This piece connects a drone's carbon arm tube to its folding hinge. Datum: x along the open arm, y toward the fold, z along the hinge pin.

- Hinge fork: floor at x = −17, ears 40.2 mm apart.
- Pin: 12 mm, at x = 0, y = 24, in two bushes 14 mm outside and 11 mm long, with 1 mm flanges. The arm folds 122°.
- Tube: 50 mm outside, on the x axis, from x = 26. It must neither turn nor pull out.
- Latch: a 6 mm rod at y = −44.5 swings in from the −y side. Its cam lever presses on this piece at x = 35 with 1.5 kN, and rests at y = −39.5.
- The lever's catch hooks behind y = −36.5 at x = 93.5 to 96.
- A 5 mm switch, 17 mm long, faces the lever at x = 78, z = 5.7. Its inner end sits in a 5.5 mm hole in the tube's wall.
- A harness enters through a 24 mm hole on the x axis and bends round the pin.
- Load: 425 N upward at x = 737.
- 1,200 a year, outdoors.

At the pin the lift makes 425 × 737 = 313 N m. Should the two bushes carry it alone, 27 mm apart, each sees 11.6 kN behind a knuckle wall of 4 mm. That is why I use 7075-T6, milled in one piece.

The tongue is 38 mm high. With two 1 mm bush flanges it fills 40 of the 40.2 mm between the ears. Its face meets the fork's floor at x = −17 and sets the open position.

The barrel is 60 mm outside and holds the tube over 70 mm. A 3 mm slit and two M4 screws close it, and two M5 screws at x = 40 reach through the tube's wall, so grip doesn't rest on friction alone.

On the latch side a rib carries an 8 mm slot for the rod, with the cam's seats on both sides, the switch's bore and a 2.5 mm notch for the catch. Round the pin I cut a 20 mm throat at 22 mm radius, so the harness bends over a smooth curve.

CAD program (CadQuery, mm):

```python
"""Arm sleeve."""

from math import sqrt
import cadquery as cq

CLEAR = {3: 3.4, 4: 4.5, 5: 5.5, 6: 6.6, 8: 9}
TUBE_D = 50
TUBE_START = 26
PIN_Y = 24
BUSH_D = 14
ROOT_FLOOR = -17
CABLE_WAY, WAY_CHAMFER, THROAT_D, THROAT_R = 24, 1, 20, 22  # the harness bends round the pin in the throat
TONGUE_H, KNUCKLE_R, HEEL_Y = 38, 11, 8
SLEEVE_D, SLEEVE_START, SLEEVE_END = 60, 22, 96
SLIT, SLIT_START, PINCH_START, PINCH_Y, PINCH_OUT, PINCH_XS = 3, 50, 60, -34.5, -39.5, (68, 88)
SLEEVE_PIN_X, SLEEVE_PIN_SEAT, SLEEVE_PIN_SPOT = 40, 29, 10  # two screws reach through the tube's wall: they set the rotor upright, and keep the tube in
SENSOR_X = 78
SENSOR_Z = 5.7
SENSOR_D = 5
SENSOR_L = 17
LATCH_Y, LUG_OUT, LUG_H, LUG_SLOT, LUG_FACE = -44.5, -51.5, 20, 8, 35
NOTCH_YS, NOTCH_DEEP = (-36.5, -30.5), 2.5  # in the end of the sleeve's rib, for the catch


def holes(places, d, z0, z1):
    return cq.Workplane("XY", origin=(0, 0, z0)).pushPoints(places).circle(d / 2).extrude(z1 - z0)


def block(xs, ys, zs):
    size = [b - a for a, b in (xs, ys, zs)]
    return cq.Workplane("XY").box(*size, centered=False).translate((xs[0], ys[0], zs[0]))


RIB_R, NECK_R, SENSOR_HOLE = 8.5, 5.5, SENSOR_D + 0.1

r, h = SLEEVE_D / 2, TONGUE_H / 2
knuckle, shoulder = PIN_Y + KNUCKLE_R, (r * r - h * h) ** 0.5 - 0.5

# sleeve with its rib
lug = block((SLEEVE_START, SLEEVE_END), (LUG_OUT, 0), (-LUG_H / 2, LUG_H / 2)).edges("|X and <Y").fillet(2)
sleeve = (
    cq.Workplane("YZ", origin=(SLEEVE_START, 0, 0))
    .circle(r)
    .extrude(SLEEVE_END - SLEEVE_START)
    .union(lug)
    .edges("|X")
    .edges(cq.selectors.BoxSelector((SLEEVE_START, -r, -h), (SLEEVE_END, 0, h)))
    .fillet(RIB_R)
)

# tongue with its knuckle
heel_neck = (-KNUCKLE_R, PIN_Y - 8)
root_neck = (SLEEVE_START - 10, NECK_R - shoulder)
bend = NECK_R * sqrt(0.5)
tongue = (
    cq.Workplane("XY", origin=(0, 0, -h))
    .moveTo(ROOT_FLOOR, 2 - r)
    .lineTo(ROOT_FLOOR, HEEL_Y)
    .lineTo(*heel_neck)
    .lineTo(-KNUCKLE_R, PIN_Y)
    .threePointArc((0, knuckle), (KNUCKLE_R, PIN_Y))
    .lineTo(KNUCKLE_R, shoulder)
    .threePointArc((SLEEVE_START - NECK_R, shoulder - NECK_R), (SLEEVE_START, shoulder))
    .lineTo(SLEEVE_START, -shoulder)
    .threePointArc(
        (SLEEVE_START - NECK_R + bend, bend - shoulder),
        (SLEEVE_START - NECK_R, NECK_R - shoulder),
    )
    .lineTo(*root_neck)
    .lineTo(SLEEVE_START - 24, 2 - r)
    .close()
    .extrude(TONGUE_H)
    .edges(
        cq.selectors.NearestToPointSelector((*heel_neck, 0))
        + cq.selectors.NearestToPointSelector((*root_neck, 0))
    )
    .fillet(NECK_R)
    .edges(cq.selectors.NearestToPointSelector((ROOT_FLOOR, 2 - r, 0)))
    .fillet(1)
)

# cable way and tube seat, along the sleeve's axis
way = CABLE_WAY / 2
bore = (
    cq.Workplane("XY")
    .polyline([
        (ROOT_FLOOR, 0),
        (ROOT_FLOOR, way + WAY_CHAMFER),
        (ROOT_FLOOR + WAY_CHAMFER, way),
        (TUBE_START, way),
        (TUBE_START, TUBE_D / 2),
        (SLEEVE_END, TUBE_D / 2),
        (SLEEVE_END, 0),
    ])
    .close()
    .revolve(360, (0, 0, 0), (1, 0, 0))
)

t = THROAT_D / 2
throat = (
    cq.Workplane("XZ", origin=(0, PIN_Y, 0))
    .moveTo(-THROAT_R - 8, -t)
    .lineTo(-THROAT_R, -t)
    .threePointArc((t - THROAT_R, 0), (-THROAT_R, t))
    .lineTo(-THROAT_R - 8, t)
    .close()
    .revolve(90, (0, 0, 0), (0, 1, 0))
)

sensor = (
    cq.Workplane("XZ", origin=(SENSOR_X, PINCH_OUT, SENSOR_Z))
    .circle(SENSOR_HOLE / 2)
    .extrude(-SENSOR_L - 2)
)

slit = (
    cq.Workplane("XZ", origin=((SLIT_START + SLEEVE_END + 5) / 2, -20, 0))
    .slot2D(SLEEVE_END + 5 - SLIT_START, SLIT)
    .extrude(-LUG_OUT - 20)
)

sleeve_pin = holes([(SLEEVE_PIN_X, 0)], SLEEVE_PIN_SPOT, SLEEVE_PIN_SEAT, SLEEVE_PIN_SEAT + 2).union(
    holes([(SLEEVE_PIN_X, 0)], 5, SLEEVE_PIN_SEAT - 6, SLEEVE_PIN_SEAT)
)
pinches = [(x, PINCH_Y) for x in PINCH_XS]

result = (
    sleeve.union(tongue)
    .cut(block((LUG_FACE, SLEEVE_END), (LUG_OUT, PINCH_OUT), (-h, h)))
    .cut(block((LUG_FACE, PINCH_START), (LUG_OUT, -r - 1), (-h, h)))
    .cut(block((SLEEVE_START, LUG_FACE), (LUG_OUT, LATCH_Y + 4), (-LUG_SLOT / 2, LUG_SLOT / 2)))
    .cut(bore)
    .cut(throat)
    .cut(sensor)
    .cut(block((SLEEVE_END - NOTCH_DEEP, SLEEVE_END), NOTCH_YS, (-h, h)))
    .cut(sleeve_pin)
    .cut(sleeve_pin.mirror("XY"))
    .cut(slit)
    .cut(holes([(0, PIN_Y)], BUSH_D, -h, h))
    .cut(holes(pinches, 7.5, LUG_H / 2, h))
    .cut(holes(pinches, CLEAR[4], 0, LUG_H / 2))
    .cut(holes(pinches, 4, -h, 0))
)
```
